The palm is the body of a water-driven soft gripper. It carries six fingers and leads water to them. Datum: the middle of the lid's underside, x along the lid, z up.

- Lid: 94 × 36 mm, with a round-ended recess of 32 × 14 mm and, round it, an O-ring on a 38 × 20 mm line.
- M2 × 20 screws at (±44, ±15) pass up through palm and 9 mm lid into 1.6 mm nuts. M2 × 20 bolts at (±11, ±15) come down and end at z = -7; their nuts must stay put when the bolts are out.
- Finger roots start at x = ±39, z = -14.5, leaning out 6°, and at x = ±15.5, y = ±10.6, z = -10.4, leaning out 20°.
- Measured down each root: a soft plug of 5 mm, 3.5 long, at 9.5; clip screws ST2.2 at 8 and 2 mm pegs at 23, both 8.5 either side, reaching 6.3 and 4 mm in. Fingers are 10 mm wide, and the clips that hold them 22 mm.
- Water at 75 kPa, 130 kPa briefly; a 50 N sideways knock.
- Ten a year.

Six inlets at four different headings would need many crossing drillings, so I make the palm one hollow room with 3 mm walls. Ten a year suits printing in clear resin, sealing face up. The hollow's roof is a 45° gable and its ribs grow from the walls, so no supports are trapped inside. The ribs also keep the clips' screw and peg holes out of the water.

Pressure bends the inner corners, so the ridge is rounded R3 and the foot of the long walls' ribs R2. The sockets are 4.5 mm, which squeezes the 5 mm plugs. Low guides, with 0.15 mm of play each side, set the fingers in line.

The flange is 9 mm thick: with the 9 mm lid and the nut it uses 19.6 mm of the 20 mm screw. A rim 1.5 mm high locates the lid with 0.3 mm of play. Nuts slide in from the side and drop behind a 0.8 mm sill. Four more flange holes stay empty.

The part in CadQuery (millimetres):

```python
"""Palm. Its origin is the middle of the flange's underside, 9 mm below the lid's underside; z is up."""

import math
import cadquery as cq

SCREW_CLEAR = 2.4
TRAP_AF, TRAP_ROOF, TRAP_MOUTH, TRAP_SILL = 4.15, 4.5, 1.9, 0.8
PILOT_D = 1.85
PILOT_DEPTH = 7.2
PALM_L, PALM_W, PALM_H, PALM_EDGE = 78, 45, 34, 1
FLARE = 20
NECK_W = PALM_W - 2 * PALM_H * math.tan(math.radians(FLARE))
WALL, EAVES = 3, 1
RIDGE_R, FLOOR_R = 3, 2
PLATE_L, PLATE_W, PLATE_R = 94, 36, 3
FLANGE_T = 9
RAMP, RAMP_TOP = 6, 5.5
SEAT_X, SEAT_TOP = 15.5, 1.5
RIB_W, SCREW_RIB, PEG_RIB = 5.6, 9, 6.5
SOCKET_D, SOCKET_CHAMFER = 4.5, 0.4
GUIDE_AT, GUIDE_L, GUIDE_W, GUIDE_H, GUIDE_PLAY = 16, 8, 1.4, 0.9, 0.15
MOUTH_L, MOUTH_W = 29, 11
RIM_H, RIM_PLAY = 1.5, 0.3
ROW_Y = 15
CORNER_X = 44
SPARE_X = 33.5
BOLT_X = 11
CHAMBER_L = 32
CHAMBER_W = 14
FINGER_W = 10
FEED_AT = 9.5
CLIP_W = 22
CLIP_SCREW_AT, PEG_AT, EAR_Y = 8, 23, 8.5
PEG_D = 2
PEG_L = 4
PEG_PLAY = 0.4


def seat(x, y, z, lean, turn):
    """Where a finger's root lies on the palm: X down the wall, Z out of it."""
    return (
        cq.Location((0, 0, 0), (0, 0, 1), turn)
        * cq.Location((x, y, z), (1, 0, 0), -lean)
        * cq.Location(cq.Plane(origin=(0, 0, 0), xDir=(0, 0, -1), normal=(0, -1, 0)))
    )


def long_seat(x, turn):
    return seat(x, -NECK_W / 2 - SEAT_TOP * math.sin(math.radians(FLARE)), -SEAT_TOP * math.cos(math.radians(FLARE)), FLARE, turn)


def short_seat(turn):
    return seat(0, -PALM_L / 2, -RAMP_TOP, RAMP, turn)


SEATS = {"left": short_seat(-90), "front left": long_seat(-SEAT_X, 0), "front right": long_seat(SEAT_X, 0),
         "right": short_seat(90), "rear right": long_seat(-SEAT_X, 180), "rear left": long_seat(SEAT_X, 180)}


def four(x):
    """Two holes in each of the two rows along the plates' long edges."""
    return [(i * x, j * ROW_Y) for j in (-1, 1) for i in (-1, 1)]


def on_seats(along, height=0):
    """The two places under the ears of each clip."""
    return [place * cq.Location((along, side * EAR_Y, height)) for place in SEATS.values() for side in (-1, 1)]


def placed(body, places):
    """A copy of the body at each of the places."""
    return cq.Workplane().newObject([body.val().moved(place) for place in places])


def palm_hollow():
    """The room that feeds all six fingers. Its roof is a gable and its ribs grow out of the walls, so that it prints without supports."""
    flare = math.radians(FLARE)
    eaves, floor = (NECK_W / 2 - WALL / math.cos(flare) + depth * math.tan(flare) for depth in (EAVES, PALM_H - WALL))
    top, foot = CLIP_SCREW_AT - RIB_W / 2, PALM_H / math.cos(flare)
    rib = (
        cq.Workplane("XZ")
        .polyline([(top, 0), (top, -SCREW_RIB), (top + RIB_W, -SCREW_RIB), (PEG_AT, -PEG_RIB), (foot, -PEG_RIB), (foot, 0)])
        .close()
        .extrude(RIB_W / 2, both=True)
    )
    hollow = (
        cq.Workplane("YZ")
        .polyline([(0, eaves - EAVES), (-eaves, -EAVES), (-floor, WALL - PALM_H), (floor, WALL - PALM_H), (eaves, -EAVES)])
        .close()
        .extrude(PALM_L / 2 - WALL, both=True)
    )
    # The ribs keep the clips' holes out of the water; those of the short walls run on into the corners
    corners = [SEATS[name] * cq.Location((0, side * (EAR_Y + RIB_W), 0)) for name in ("left", "right") for side in (-1, 1)]
    hollow = hollow.cut(placed(rib, on_seats(0) + corners))
    # The corners that the water bends at each grasp are round: the foot of the long walls' ribs, and the ridge
    hollow = hollow.edges("<Z").filter(lambda e: abs(e.Center().x) < SEAT_X + EAR_Y + RIB_W).fillet(FLOOR_R)
    return hollow.edges(">Z").fillet(RIDGE_R)


def nut_trap():
    """The nut slides in along +Y. With its bolt out, it drops behind the sill and stays."""
    slide = PLATE_W / 2 - ROW_Y
    return (
        cq.Workplane(cq.Plane(origin=(0, 0, TRAP_ROOF), xDir=(0, 1, 0), normal=(0, 0, 1)))
        .polygon(6, TRAP_AF / math.cos(math.radians(30)))
        .extrude(-TRAP_MOUTH - TRAP_SILL)
        .union(
            cq.Workplane()
            .box(TRAP_AF, slide, TRAP_MOUTH, centered=(True, False, False))
            .translate((0, -slide, TRAP_ROOF - TRAP_MOUTH))
        )
    )


hollow, trap = palm_hollow(), nut_trap()
ramp_out = (PALM_H - RAMP_TOP) * math.tan(math.radians(RAMP))

# Flared body, with a ramp for the finger on each short wall
palm = (
    cq.Workplane("YZ")
    .polyline([(-NECK_W / 2, 0), (-PALM_W / 2, -PALM_H), (PALM_W / 2, -PALM_H), (NECK_W / 2, 0)])
    .close()
    .extrude(PALM_L / 2, both=True)
    .edges("not >Z")
    .fillet(PALM_EDGE)
)
ramps = (
    cq.Workplane("XZ")
    .polyline([(-PALM_L / 2, -RAMP_TOP), (-PALM_L / 2 - ramp_out, -PALM_H), (PALM_L / 2 + ramp_out, -PALM_H), (PALM_L / 2, -RAMP_TOP)])
    .close()
    .extrude(CLIP_W / 2, both=True)
    .edges("|Y and <Z")
    .fillet(PALM_EDGE)
)
palm = palm.union(ramps)

# Flange with its screw holes and nut traps; the rim round the mouth locates the lid
flange = (
    cq.Workplane()
    .box(PLATE_L, PLATE_W, FLANGE_T, centered=(True, True, False))
    .edges("|Z")
    .fillet(PLATE_R)
    .faces(">Z")
    .workplane()
    .pushPoints(four(CORNER_X) + four(SPARE_X) + four(BOLT_X))
    .hole(SCREW_CLEAR)
)
rim = (
    cq.Workplane("XY", origin=(0, 0, FLANGE_T))
    .slot2D(CHAMBER_L - 2 * RIM_PLAY, CHAMBER_W - 2 * RIM_PLAY)
    .extrude(RIM_H)
    .faces(">Z")
    .edges()
    .chamfer(RIM_PLAY)
)
mouth = (
    cq.Workplane("XY", origin=(0, 0, -EAVES))
    .slot2D(MOUTH_L, MOUTH_W)
    .extrude(EAVES + FLANGE_T + RIM_H)
)
traps = placed(trap, [cq.Location((x, y, 0), (0, 0, 1), 180 if y > 0 else 0) for x, y in four(BOLT_X)])
palm = palm.union(flange).cut(traps).union(rim).cut(hollow).cut(mouth)

# Holes for the clips' screws and pegs
pilot = cq.Workplane().circle(PILOT_D / 2).extrude(-PILOT_DEPTH)
peg_hole = cq.Workplane().circle((PEG_D + PEG_PLAY) / 2).extrude(-PEG_L - PEG_PLAY)
palm = palm.cut(placed(pilot, on_seats(CLIP_SCREW_AT))).cut(placed(peg_hole, on_seats(PEG_AT)))

# A socket takes each finger's plug, and two guides set the finger in line
socket = (
    cq.Workplane("XZ")
    .polyline([
        (0, 0),
        (SOCKET_D / 2 + SOCKET_CHAMFER, 0),
        (SOCKET_D / 2, -SOCKET_CHAMFER),
        (SOCKET_D / 2, -2 * WALL),
        (0, -2 * WALL),
    ])
    .close()
    .revolve(360, (0, 0, 0), (0, 1, 0))
)
palm = palm.cut(placed(socket, [place * cq.Location((FEED_AT, 0, 0)) for place in SEATS.values()]))

guide_top = GUIDE_W / 2 - GUIDE_H / math.tan(math.radians(70))
guide = (
    cq.Workplane("YZ")
    .polyline([(-GUIDE_W / 2, 0), (GUIDE_W / 2, 0), (guide_top, GUIDE_H), (-guide_top, GUIDE_H)])
    .close()
    .extrude(GUIDE_L / 2, both=True)
)
palm = palm.union(placed(guide, [
    place * cq.Location((GUIDE_AT, side * (FINGER_W / 2 + GUIDE_PLAY + GUIDE_W / 2), 0))
    for place in SEATS.values() for side in (-1, 1)
]))

result = palm
```
